Please design the upper yoke of a three-phase reactor core. It closes the magnetic path across three limbs, each 36 mm wide and 70 mm deep, centred at 0 and ±107 mm. Take the yoke's underside as datum; the limbs are glued to it. Peak flux density in a limb is 1.0 T at 50 Hz, and 1.5 T for a minute of overload. The yoke should run no higher than the limbs at any section.

Flat steel plates press on its front and rear faces, 70 mm apart. Three M8 bolts go through from front to rear on the limb axes, 27 mm above the datum, each in an insulating tube of 10 mm outside diameter. There is free height up to 60 mm. We need 1,000 a year, and the maker can pierce and shear strip but not blank shaped sheets.

The bolt holes set the height. A 10.5 mm hole clears the 10 mm tube by 0.25 mm all round, and it takes that much iron out of the path exactly above each limb. At 47 mm high the yoke keeps 36.5 mm of iron there, slightly more than the limb's 36 mm, so the overload stays at or below 1.5 T.

The length is 2 × 107 + 36 = 250 mm, flush with the outer limbs. More would carry no flux.

I use grain-oriented electrical steel with the grain along the yoke, the way the flux runs between limbs. The strip is pierced, sheared to length, stacked on pins to 70 mm and bonded, so it goes in as one piece. A plain rectangle with three round holes needs no shaped blanking tool.

The model, in FreeCAD:

```python
"""Top yoke."""

import FreeCAD as App
import Part
from FreeCAD import Vector

PITCH = 107
LIMB_W = 36
STACK = 70
YOKE_L = 2 * PITCH + LIMB_W
CORE_Z = 9
BOTTOM_YOKE_H, TOP_YOKE_H = 36, 47
WINDOW_H = 202
LIMB_Z = CORE_Z + BOTTOM_YOKE_H
TOP_YOKE_Z = LIMB_Z + WINDOW_H
HEIGHT = TOP_YOKE_Z + TOP_YOKE_H
CLAMP_H = 40
TOP_BOLT_Z = HEIGHT - CLAMP_H / 2
BOLT_HOLE = 10.5  # passes the sleeve
height = TOP_YOKE_H
bolt_height = TOP_BOLT_Z - TOP_YOKE_Z

yoke = Part.makeBox(YOKE_L, STACK, height, Vector(-YOKE_L / 2, -STACK / 2, 0))
holes = [
    Part.makeCylinder(
        BOLT_HOLE / 2, STACK + 2, Vector(x, -STACK / 2 - 1, bolt_height), Vector(0, 1, 0)
    )
    for x in (-PITCH, 0, PITCH)
]

result = yoke.cut(holes)
Part.show(result)
```
